- Encloses the front and sides of a wall-hung mains cabinet; removed for service.
- Datum: centreline (x), wall, cabinet underside; mm.
- End plates: 283 wide, outer faces at heights 0 and 522. M4 threads at heights 8 and 513: x ±75 in front, and 62.5 from the wall at the sides.
- The top plate has flanges 16 deep and rear corners bevelled 16 x 45°. The floor closes its own rear corners up to height 32.
- Back plate: edges at x ±126.5, 13.5 from the wall.
- Bezel: 108 x 135, centred at height 93.5, with 5 mm pegs on 92 x 123. Behind it lie a 90 x 68 display at height 113.5 and a 45 x 18 breaker nose at 58.
- The breaker's lever reaches 159 from the wall and must not be knocked; parts above the bezel reach 146.5.
- Protective earth: the chassis has an earth lead for the cover, which plugs on a 6.3 mm tab welded inside the front at x -118, height 36.
- No 12.5 ball may enter.
- Quantity: 3,000 a year.

The lever sets the depth. The front stands 161.5 from the wall, 2.5 beyond the lever, and a centre strip 178 wide is set back 9.5 so that the lever can be reached. The strip's inner face still clears the parts behind by 4.7. Its 45° steps run the full height and stiffen the thin front.

Bevelled returns hook behind the top plate's corners. Tilted 8° about its top front edge, the cover's rear edge drops 148 x sin 8° = 21, which passes the 16 mm flanges. At the bottom the returns leave a mouth of only 253 for a floor 283 wide, so their lowest 35 is cut away.

DC01 of 0.8 is enough for a skin that carries little but the bezel and its display, and keeps it near 1.9 kg (0.31 m² x 0.8 x 7.85, less the opening). It is laser-cut, bent and powder-coated. Paint insulates the screwed joints, so the earth tab is spot-welded on before coating and masked; the model leaves it out, and the cover must not be fitted without it.

One 100 x 111 opening serves display and breaker, and the bezel covers its edge. The screw holes are 5 for M4, as bends lie between them.

The model, in OpenSCAD:

```openscad
// Cover. z = 0 is its lower edge, 1 below the cabinet underside; the wall is y = 0, the front toward -y.
// COVER_Z, TOP_Z, COVER_SCREW_Z and BEZEL_Z count from a level 4 below the underside.

$fn = 96;

WIDTH = 285;
HEIGHT = 523;
DEPTH = 161.5;
COVER_Z = 3;
TOP_Z = COVER_Z + HEIGHT;
COVER_T = 0.8;
CORNER_R = 12;
BEVEL = 16;
STRIP_W = 178;
STRIP_STEP = 9.5;
STRIP_DEPTH = DEPTH - STRIP_STEP;
BACK_DEPTH = 13.5;
BACK_W = WIDTH - 2 * BEVEL;
COVER_NOTCH = 35;
NOTCH_DEPTH = BACK_DEPTH + BEVEL + 1.5;
COVER_SCREW_X = 75;
COVER_SCREW_DEPTH = 62.5;
COVER_SCREW_EDGE = 9;
COVER_SCREW_Z = [COVER_Z + COVER_SCREW_EDGE, TOP_Z - COVER_SCREW_EDGE];
BEZEL_Z = 97.5;
BEZEL_CUTOUT = [100, 111, 2];  // width, height, corner radius
BEZEL_PEGS = [92, 123];
PEG_CLEAR = 5.5;  // clearance hole
WIDE_M4 = 5;      // the wide clearance hole, where bends lie between the screws
eps = 0.01;

function unit(v) = v / norm(v);
function xy(p) = [p.x, p.y];

// The points of an arc of radius r that rounds corner p between a and b.
function rounded(a, p, b, r) =
    r == 0 ? [p] :
    let (u = unit(p - a), w = unit(b - p),
         turn = atan2(cross(u, w), u * w),
         side = sign(turn),
         centre = p - u * r * tan(abs(turn) / 2) + side * r * [-u.y, u.x],
         n = ceil(abs(turn) / 360 * $fn))
    [for (i = [0:n]) let (q = turn * i / n)
        centre + side * r * [u.y * cos(q) + u.x * sin(q), u.y * sin(q) - u.x * cos(q)]];

// A place parallel to the wall, with its z toward the front.
module wall(x, z, depth) {
    translate([x, -depth, z]) rotate([90, 0, 0]) children();
}

// The four screws at one end of the cover, on its outer face.
module cover_screw_places(z) {
    for (s = [-1, 1]) {
        wall(s * COVER_SCREW_X, z, STRIP_DEPTH) children();
        translate([s * WIDTH / 2, -COVER_SCREW_DEPTH, z]) rotate([0, s * 90, 0]) children();
    }
}

// A face through corners [u, v, radius].
module outline(corners) {
    n = len(corners);
    polygon([for (i = [0:n - 1])
        each rounded(xy(corners[(i + n - 1) % n]), xy(corners[i]),
                     xy(corners[(i + 1) % n]), corners[i][2])]);
}

// Bent sheet: one face runs through the points of line, the metal lies on its left;
// a third number is the inside radius, else t.
module sheet_section(line, t) {
    n = len(line);
    ways = [for (i = [0:n - 2]) unit(xy(line[i + 1]) - xy(line[i]))];
    bends = [for (i = [0:n - 1])
        let (p = line[i], a = ways[max(i - 1, 0)], b = ways[min(i, n - 2)],
             shift = [-a.y - b.y, a.x + b.x] * (t / (1 + a * b)),
             turn = cross(a, b),
             r = len(p) > 2 ? p[2] : t,
             radii = abs(turn) < 1e-6 ? [0, 0] : turn > 0 ? [r + t, r] : [r, r + t])
        [[p.x, p.y, radii[0]], [p.x + shift.x, p.y + shift.y, radii[1]]]];
    near = [for (b = bends) b[0]];
    far = [for (i = [n - 1:-1:0]) bends[i][1]];
    outline(concat(near, far));
}

// A line from left to right, from its right half.
function both_sides(half) = concat(
    [for (i = [len(half) - 1:-1:0]) let (p = half[i])
        [-p.x, for (k = [1:len(p) - 1]) p[k]]],
    half);

cover_line = both_sides([
    [STRIP_W / 2, -STRIP_DEPTH],
    [STRIP_W / 2 + STRIP_STEP, -DEPTH],
    [WIDTH / 2, -DEPTH, CORNER_R - COVER_T],
    [WIDTH / 2, -BACK_DEPTH - BEVEL],
    [BACK_W / 2, -BACK_DEPTH]
]);

module bezel_holes() {
    r = BEZEL_CUTOUT[2];
    offset(r) square([BEZEL_CUTOUT.x - 2 * r, BEZEL_CUTOUT.y - 2 * r], center = true);
    for (x = [-1, 1], y = [-1, 1])
        translate([x * BEZEL_PEGS.x / 2, y * BEZEL_PEGS.y / 2]) circle(d = PEG_CLEAR);
}

module cover() {
    difference() {
        linear_extrude(HEIGHT) sheet_section(cover_line, COVER_T);
        translate([-WIDTH / 2 - 1, -NOTCH_DEPTH, -eps])
            cube([WIDTH + 2, 2 * NOTCH_DEPTH, COVER_NOTCH + eps]);
        for (z = COVER_SCREW_Z)
            cover_screw_places(z - COVER_Z) cylinder(d = WIDE_M4, h = 4, center = true);
        wall(0, BEZEL_Z - COVER_Z, STRIP_DEPTH)
            linear_extrude(4, center = true) bezel_holes();
    }
}

cover();
```
